This plate closes the left end of a mulching drum's housing and carries everything at that end. Datum: drum axis, rearward and up. 40 a year.

- Bearing housing: 152 across, flange 200, four M12 on a 176 circle at 45 degrees. Half the rotor, 1.8 kN, with shocks.
- Skid, six M12: (-228, -78), (-214, -112), (-160, -160), (346, -130), (354, -164), (266, -168). Ground lies at -228.
- Push-bar legs, M16 through-bolts at (-11, 346) and (359, 344). A stem pushes the bar with 6 kN, 519 above them, at worst all on this side.
- Flap pin, 30 across, turns at (-146, 254).
- Flap cylinder's anchor at (110, 215); its M12 screw comes 3 through.
- Hose grommet, 36, at (270, 235).
- Roof sheet, cross tube and a sealed side box are welded to it.
- Teeth sweep a radius of 220.

The plate ties bearing, skid and push bar together, so they all bolt to one piece of 12 mm S355. It is laser cut. The bearing's seat is milled and the threads are tapped after welding, because welding the roof and tube to it pulls it out of true.

A stem's push turns the bar over with 6 kN x 519 / 370 = 8.4 kN up and down at the leg bolts. With the push itself, one bolt carries 10.3 kN at worst. On a 16 mm bolt in 12 mm plate that is 54 MPa of bearing pressure. Raised lugs leave 17 mm of steel above the front hole.

The bearing's hole is 152.15 mm, so the housing centres in it with 0.15 mm of play. The flap pin has 31 mm and does not rub, as its bearing lies elsewhere. The foot ends at -196, 32 mm above the ground, so the skid takes the wear. There are two further 17.5 mm holes between the leg bolts, and two pairs of small ones near the edge.

The model, in FreeCAD:

```python
"""Left side plate."""

import math
import FreeCAD as App
import Part
from FreeCAD import Vector


def sin(angle):
    return math.sin(math.radians(angle))


def cos(angle):
    return math.cos(math.radians(angle))


def tan(angle):
    return math.tan(math.radians(angle))


def polar(reach, angle, about=(0, 0)):
    return about[0] + reach * cos(angle), about[1] + reach * sin(angle)


def bolt_circle(across, count, about=(0, 0), start=0):
    return [polar(across / 2, start + 360 * k / count, about) for k in range(count)]


CLEAR = {3: 3.4, 5: 5.5, 6: 6.6, 8: 9, 10: 11, 12: 13.5, 16: 17.5, 20: 22}
PILOT = 0.15
PILOT_PORT_D = 36
SIDE_T = 12
LUG_OUTLINE = [(-90, 320, 60), (-45, 372, 30), (12, 372, 30), (55, 320, 20), (196, 320, 20), (238, 368, 20), (386, 368, 28)]
FRONT_FOOT = (-11, 346)
REAR_FEET = [(263, 344), (305, 344), (359, 344)]
FLAP_PIN = (-146, 254)
STUB_PIN_D = 30
FLAP_ANCHOR = (110, 215)
SKID_BOLTS = [(-228, -78), (-214, -112), (-160, -160), (346, -130), (354, -164), (266, -168)]
HOUSING_D = 152
HOUSING_BOLTS = bolt_circle(176, 4, start=45)
FLAP_HOSE_PORT = (270, 235)


def rounded(points, y=0):
    """A closed wire in the XZ plane at y, through corners (x, z, radius)."""
    corners, turns = [Vector(p[0], y, p[1]) for p in points], []
    for k, (here, point) in enumerate(zip(corners, points)):
        back = (corners[k - 1] - here).normalize()
        on = (corners[(k + 1) % len(points)] - here).normalize()
        half, r = math.degrees(back.getAngle(on)) / 2, point[2]
        middle = (back + on).normalize()
        turns.append((here + back * (r / tan(half)), here + middle * (r / sin(half) - r), here + on * (r / tan(half))))
    edges = []
    for k, turn in enumerate(turns):
        start = turns[k - 1][-1]
        if (turn[0] - start).Length > 1e-6:
            edges.append(Part.LineSegment(start, turn[0]).toShape())
        edges.append(Part.Arc(*turn).toShape())
    return Part.Wire(edges)


def head_side(holes):
    outline = [(-358, 66, 20), (-364, 150, 90), (-265, 282, 180), (-150, 314, 100), *LUG_OUTLINE, (420, 308, 20), (506, 306, 70), (508, 0, 80),
               (455, -105, 40), (365, -196, 50), (-215, -196, 110)]
    shared = {HOUSING_D + PILOT: [(0, 0)], 12: [*HOUSING_BOLTS, *SKID_BOLTS], CLEAR[16]: [FRONT_FOOT, *REAR_FEET], STUB_PIN_D + 1: [FLAP_PIN],
              13: [(-294, 72), (-310, 55)], 9: [(-77, -170), (-55, -180)]}
    plate = Part.Face(rounded(outline, -SIDE_T / 2)).extrude(Vector(0, SIDE_T, 0))
    drills = [Part.makeCylinder(d / 2, SIDE_T + 2, Vector(x, -SIDE_T / 2 - 1, z), Vector(0, 1, 0))
              for d, spots in {**shared, **holes}.items() for x, z in spots]
    return plate.cut(drills)


def make_left_side_plate():
    return head_side({CLEAR[12]: [FLAP_ANCHOR], PILOT_PORT_D: [FLAP_HOSE_PORT]})


result = make_left_side_plate()
Part.show(result)
```
